A pH electrode's cable leaves through the top of its cap and bends every time the arm is moved. We need a sleeve that keeps it from kinking there and can't be pulled out of the cap.

The cable is round, 4.6 mm across. The cap's top is 2.5 mm thick with an 8.7 mm hole; under it the cap's bore is 10.8 mm. The sleeve is threaded onto the cable and fitted from inside, before the cap is glued to the electrode. The cable's jacket ends 3 mm below the underside of the cap's top, and the space below that belongs to the soldered cores.

If the cable snags while the arm is moved, it can pull with 5 N. Water-based samples splash the sleeve, and it is wiped clean. Quantity: 8,000 a year.

A cable kinks where it passes suddenly from held to free. The sleeve therefore has to become softer towards its end, which calls for a flexible material and a taper. It is injection moulded in TPE round a core pin.

Above the cap it is 24 mm long and narrows from 9 to 6 mm outside. The wall thins from about 2 mm at the cap to 0.9 mm at the tip, so the bend spreads along the sleeve. The bore is 4.2 mm for the first 20 mm from the tip, then opens to 5.2 mm at the lower end, where the cable is threaded in.

A 9 mm neck sits in the 8.7 mm hole and closes it by its squeeze. Below it a flange, 10.6 mm across and 2 mm thick, is trapped under the cap's top. A 5 N pull spreads over about 29 mm², or 0.17 MPa. The flange also ends 1 mm above the end of the cable's jacket.

A bore as wide as the cable doesn't hold it: a 5 N pull on the cable goes past the sleeve to the cores in the cap, and splashes can creep in along the jacket. The first 20 mm are therefore 0.4 mm narrower than the cable. With a TPE of about 5 MPa modulus, they press with about 0.17 MPa on 290 mm² of jacket. At a friction coefficient of 0.3 this squeeze holds about 15 N, three times the pull, and it closes the way in for splashes. The sleeve also slides onto the cable against this grip, so its bore is first wetted with isopropyl alcohol, which dries off.

The part in CadQuery (millimetres):

```python
"""Strain relief."""

import cadquery as cq

CABLE_D = 4.6
GRIP_D, GRIP_L = 4.2, 20  # the bore's tight length, from the tip
CAP_TOP = 2.5
RELIEF_D, RELIEF_TIP, RELIEF_L, RELIEF_FLANGE = 9, 6, 24, 2
CAP_BORE = 10.8


def turned(*profile):
    """A round part from its half section (r, z)."""
    return cq.Workplane("XZ").polyline(profile).close().revolve(360, (0, 0, 0), (0, 1, 0))


neck = RELIEF_FLANGE + CAP_TOP

result = turned(
    (CABLE_D / 2 + 0.3, 0),
    (CAP_BORE / 2 - 0.1, 0),
    (CAP_BORE / 2 - 0.1, RELIEF_FLANGE),
    (RELIEF_D / 2, RELIEF_FLANGE),
    (RELIEF_D / 2, neck),
    (RELIEF_TIP / 2, neck + RELIEF_L),
    (GRIP_D / 2, neck + RELIEF_L),
    (GRIP_D / 2, neck + RELIEF_L - GRIP_L),
)
```
